A gear motor in the dry housing of a pool robot drives a pinion through the side wall. The wall is moulded in PBT-GF30 and leans, but the shaft must stand square to the gear. This part fills the space between motor and wall.

- Datum: motor face and shaft axis. The wall's inner face is 2.6 mm away at the axis and leans 0.7°, nearer toward the bottom.
- Motor face: 34 mm across, with a pilot 15.9 mm in diameter that passes through to the wall.
- Four M3 screws on a 28 mm circle, at 45° to the vertical, clamp wall, part and motor together.
- Housing floor: 27.8 mm below the axis.
- Housing's front corner: the wall's inner face is flat to 15.8 mm in front of the axis, then turns in at a radius of 3.4 mm.
- Two per robot: the same part serves the left and the right wall, which are mirror images.
- Peak motor torque: 1.5 N m.
- The fitter must see which way up it goes.
- Dry and warm.
- 80,000 a year.

The gap is a wedge, so the part is one: flat on the motor's side and sloped 0.7° on the wall's side, about 2.8 mm thick at the top of the disc and 2.3 mm at the foot. It is injection moulded in PBT-GF30, the wall's own material, so both swell and creep alike under the screws.

The disc is 34 mm in diameter, as the motor's face is. Its 16.1 mm bore clears the pilot by 0.1 mm all round, and the four holes are 3.3 mm for M3. Screw clamping carries the torque: 1.5 N m at 14 mm radius is about 27 N per screw.

The hole pattern would accept the disc in four positions, and upside down the error would double to 1.4°. A tail 10 mm wide therefore stands out 8 mm beyond the disc and marks the bottom. It ends 25 mm below the axis, clear of the floor. The mould is fed there, away from the screw seats.

One edge of the disc lies at the housing's front corner on the left wall, the other on the right. A full disc would reach 17 mm from the axis, foul the corner radius by 0.2 mm and could tip the motor by about 0.4°. The disc is therefore cut flat on both sides, 15.5 mm from the axis. It ends 0.3 mm before the radius begins, and the same part fits either wall.

CAD program (CadQuery, mm):

```python
"""Motor shim. A wedge that squares a drive motor to the drafted wall; its tail points down. Drawn from the motor's face outward, y up."""

import math
import cadquery as cq

AXLE_Z = 65
BOX_WIDTH, BOX_WALL = 260, 3.2
BOX_FLOOR = 34
BOX_JOINT = 112
WALL_DRAFT = 0.7
MOTOR_FACE = 123.6
MOTOR_D = 36
MOTOR_PCD = 28
SEAL_D = 16
SHIM_FLATS = 31  # across the disc's two flats

# the housing's inner wall, seen from the motor's face
y0, y1 = BOX_FLOOR - AXLE_Z, BOX_JOINT + 1 - AXLE_Z
wall_top = BOX_WIDTH / 2 - BOX_WALL - MOTOR_FACE
wall_bottom = wall_top - (y1 - y0) * math.tan(math.radians(WALL_DRAFT))

wedge = (
    cq.Workplane("YZ")
    .polyline([(y0, 0), (y1, 0), (y1, wall_top), (y0, wall_bottom)])
    .close()
    .extrude(SHIM_FLATS / 2 + 5, both=True)
)

tail = (
    cq.Workplane("XY")
    .center(0, -MOTOR_D / 2)
    .rect(10, 14)
    .extrude(4)
    .edges("|Z")
    .fillet(2)
)

shim = (
    cq.Workplane("XY")
    .circle(MOTOR_D / 2 - 1)
    .extrude(4)
    # clears the housing's front corner on either wall
    .intersect(cq.Workplane("XY").box(SHIM_FLATS, MOTOR_D, 4, centered=(True, True, False)))
    .union(tail)
    .faces(">Z")
    .workplane(origin=(0, 0, 0))
    .hole(SEAL_D + 0.1)
    .polarArray(MOTOR_PCD / 2, 45, 360, 4)
    .hole(2 * 1.65)
    .intersect(wedge)
)

result = shim
```
